An infrared obstacle sensor sits on a drone's back in a small two-piece housing. This part is the front piece. Datum: the housing's middle, x left, y astern, z up.

- It meets the rear shell at y = -7.8, where the outline is 24 x 15.8 mm with 5 mm corners and a 1.2 mm wall. It may reach forward to y = -18.
- A lens points forward on x = 0, z = 0. Its 3 mm head needs a flat seat at y = -15.6; its 2 mm stem goes on to y = -12.4.
- A circuit board, 19.8 mm wide and 0.8 thick, has its underside at z = -1.95 and its front edge at y = -13.6. It must not rattle.
- One thread-forming screw, 1.4 x 5 mm, comes from below at y = -10, through the 1.2 mm roof of the foot on which the housing stands, its head bearing at z = -9.1.
- Infrared light must not leak through the walls.
- Fingers grip the housing to pull it off, with about 15 N.
- Yearly number: 100,000.

ABS coloured with carbon black blocks stray infrared, which many black dyes let through, and takes the screw's thread, so the face is an ABS cap with 1.2 mm walls. It is pulled forward from the mould and leans by 1° from the joint. Only the screw's hole, which runs upward, needs a slide.

With a single screw below, the top of the joint would gape when gripped. Two tongues under the roof, at x = ±5.5, reach 2 mm into the rear shell. They keep the face's roof from riding up, but they are straight and have no catch, so alone they would slide out and let the joint open forward. Each therefore gets a drop of cyanoacrylate gel on its top when the face is fitted, which fills the 0.13 mm under the shell's roof: 2 x 2 x 1.2 = 4.8 mm² hold about 24 N at 5 MPa, more than the whole pull of 15 N. After that the housing can't be opened again without breaking it.

A pad on the floor does two things: it takes the screw, and its top at z = -1.95 carries the board. Two side ribs end 0.1 mm above the board's edges, so it can't lift further than that. Within this 0.1 mm it would still rattle, which the brief forbids, so a narrow ridge, 0.2 mm high, runs along each rib's underside. It reaches at least 0.1 mm below the board's top and presses the board down, even one that is 10%, or 0.08 mm, too thin. Its rear end is sloped, to ride onto the board as the face is pushed on. The ridge is crushed a little, and the board's edges bend for the rest.

The front panel is sunk 0.5 mm behind a rim about 1 mm wide, which puts its surface at y = -15.6. The lens's shoulder seats directly on it, and only a 2.1 mm hole for the stem goes through.

The part in CadQuery (millimetres):

```python
"""Head face."""

import math
import cadquery as cq

WALL, THIN, RIB = 1.2, 1.0, 1.2
DRAFT = 1.0
SLIGHT = 0.5
GAP = 0.1  # between pieces that only lie beside each other
SMALL_PILOT = 1.1
HEAD_SCREW_L = 5
TIP_ROOM = 0.6
FACE_RIM = 0.9
FACE_SUNK = 0.5
HEAD_W = 24
HEAD_H = 15.8
HEAD_R = 5
HEAD_FRONT = -16.1
HEAD_SEAM = -7.8
EMITTER_STEM = 2
HEAD_SCREWS = (-10, 11)
HEAD_BOARD_Z = -1.95
RIDGE = 0.2  # height of the ridges that keep the board from rattling
HEAD_BOARD_T = 0.8


def lean(height, angle=DRAFT):
    return height * math.tan(math.radians(angle))


def head_section(y, inset=0.0):
    """The head's outline across y; it is widest at the seam."""
    inset += lean(abs(y - HEAD_SEAM))
    outline = cq.Sketch().rect(HEAD_W - 2 * inset, HEAD_H - 2 * inset).vertices().fillet(HEAD_R - inset).reset()
    return outline.moved(cq.Location(cq.Vector(0, 0, -y)))


def skin(*sections):
    return cq.Workplane("XZ").placeSketch(*sections).loft(ruled=True)


def ribs(x0, x1, z0, z1, root, tip):
    """A drafted rib on each side of the head, with the given size at its tip."""
    more = 2 * lean(tip - root, SLIGHT)
    x, z = (x0 + x1) / 2, (z0 + z1) / 2
    return (
        cq.Workplane("ZX", origin=(0, root, 0))
        .pushPoints([(z, x), (z, -x)])
        .rect(z1 - z0 + more, x1 - x0 + more)
        .extrude(tip - root, taper=SLIGHT)
    )


def head_pad(y0, y1):
    """The pad on the head's floor that takes a screw and carries the board."""
    low = -HEAD_H / 2 + 0.8
    return (
        cq.Workplane("ZX", origin=(0, y0, 0))
        .center((low + HEAD_BOARD_Z) / 2, 0)
        .rect(HEAD_BOARD_Z - low, 3.4)
        .extrude(y1 - y0, taper=SLIGHT)
    )


def board_ribs(root, tip):
    """They lie over the board's edges."""
    under = HEAD_BOARD_Z + HEAD_BOARD_T + GAP
    return ribs(9.3, 11.3, under, under + RIB, root, tip)


def crush_ridge(root, tip):
    """One under each of the board's ribs. It presses on the board, and slopes at its rear end, where the board comes in."""
    under = HEAD_BOARD_Z + HEAD_BOARD_T + GAP

    def section(y, height):
        low = under - lean(tip - y, SLIGHT) - height
        points = [(9.35, y, low + 0.35), (9.6, y, low), (9.85, y, low + 0.35)]
        return cq.Wire.makePolygon([cq.Vector(*p) for p in points], close=True)

    sections = [section(tip - 0.1, -0.05), section(tip - 1.3, RIDGE), section(root, RIDGE)]
    return cq.Workplane(obj=cq.Solid.makeLoft(sections, True))


face = skin(head_section(HEAD_SEAM), head_section(HEAD_FRONT))
face = face.cut(skin(head_section(HEAD_SEAM + WALL, WALL), head_section(HEAD_FRONT + WALL + FACE_SUNK, WALL)))
face = face.cut(skin(head_section(HEAD_FRONT - 1, FACE_RIM), head_section(HEAD_FRONT + FACE_SUNK, THIN)))

face = face.union(head_pad(HEAD_FRONT + 1.2, HEAD_SEAM))
face = face.union(board_ribs(HEAD_FRONT + 1.2, HEAD_SEAM - 1))
ridge = crush_ridge(HEAD_FRONT + 1.5, HEAD_SEAM - 1)
face = face.union(ridge).union(ridge.mirror("YZ"))

# two tongues that go into the shell; a drop of glue on top of each holds the joint shut
top = HEAD_H / 2 - WALL - 0.1
face = face.union(ribs(5.5 - RIB / 2, 5.5 + RIB / 2, top - 2.4, top - 0.1, HEAD_FRONT + 1.2, HEAD_SEAM + 2))
face = face.union(ribs(5.5 - 0.95 / 2, 5.5 + 0.95 / 2, top - 1, top + 0.6, HEAD_FRONT + 1.2, HEAD_SEAM - 0.1))

# the hole for the lens's stem
stem = (
    cq.Workplane("XZ", origin=(0, HEAD_FRONT, 0))
    .circle((EMITTER_STEM + 0.1) / 2)
    .extrude(-(FACE_SUNK + 2 * WALL))
)
# the hole for a thread-forming screw
mouth = -HEAD_H / 2 - 0.3
pilot = (
    cq.Workplane("XY", origin=(0, HEAD_SCREWS[0], mouth))
    .circle(SMALL_PILOT / 2)
    .extrude(-HEAD_H / 2 - WALL + HEAD_SCREW_L + TIP_ROOM - mouth)
)
face = face.cut(stem).cut(pilot)

result = face
```
